900,000 small planet gears a year go into the last stage of a corkscrew's gearbox, three in each. Every one turns on a hardened steel axle 4.0 mm in diameter and 4.3 mm long, 7.5 mm from the centre, between a steel 10-tooth sun (profile shift +0.2) and a fixed 50-tooth acetal ring (shift −0.2), both of module 0.5 and 20° pressure angle, in a gap of 4.9 mm between two carrier plates. The stage delivers up to 2.2 N m at stall, in both directions, packed in grease.

The torque puts 2.2 N m / 7.5 mm / 3 = 98 N on each axle, half of it from the sun and half from the ring. In nylon, 49 N on a tooth 4.7 mm wide gives 49 / (4.7 × 0.5 × 0.33) = 63 MPa at the root, reversing every turn, which is too much. So the gear is sintered steel, pressed in a toothed die round a core rod and hardened. That suits the quantity and needs no cutting.

Ring and sun fix 20 teeth and a shift of −0.2. The teeth are thinned by 0.06 mm for backlash. The width of 4.7 mm uses the gap but for 0.2 mm of end play.

The bore is 4.15 mm, so grease can enter round the axle, and 2.2 mm of metal remains between bore and tooth roots. Both faces are flat, so the part presses in one direction.

The model, in CadQuery:

```python
"""Output planet."""

import math
import cadquery as cq

MODULE = 0.5
PLANET = 20
SHIFT = 0.2
BACKLASH = 0.12
GEAR_W = 4.7
OUTPUT_BORE = 4.15


def toothed(count, root, tip, shift, thinner):
    """A spur gear's outline with 20 degree involute flanks; one tooth lies on +x."""
    pressure, pitch = math.radians(20), MODULE * count / 2
    base, thickness = pitch * math.cos(pressure), MODULE * (math.pi / 2 + 2 * shift * math.tan(pressure)) - thinner

    def polar(r, angle):
        return r * math.cos(angle), r * math.sin(angle)

    def flank(r, tooth, side):
        roll = math.acos(min(base / r, 1))
        half = thickness / (2 * pitch) + math.tan(pressure) - pressure - math.tan(roll) + roll
        return polar(r, 2 * math.pi * tooth / count + side * half)

    gear = cq.Workplane("XY").moveTo(*flank(root, 0, -1))
    for i in range(count):
        gear = (
            gear.lineTo(*flank(base, i, -1))
            .threePointArc(flank(pitch, i, -1), flank(tip, i, -1))
            .lineTo(*flank(tip, i, 1))
            .threePointArc(flank(pitch, i, 1), flank(base, i, 1))
            .lineTo(*flank(root, i, 1))
            .threePointArc(polar(root, 2 * math.pi * (i + 0.5) / count), flank(root, i + 1, -1))
        )
    return gear.close()


def spur(count, shift):
    return toothed(count, MODULE * (count / 2 - 1.25 + shift), MODULE * (count / 2 + 0.9 + shift), shift, BACKLASH / 2)


planet = (
    spur(PLANET, -SHIFT)
    .extrude(GEAR_W)
    .faces(">Z")
    .workplane(origin=(0, 0, GEAR_W))
    .hole(OUTPUT_BORE)
)

result = planet
```
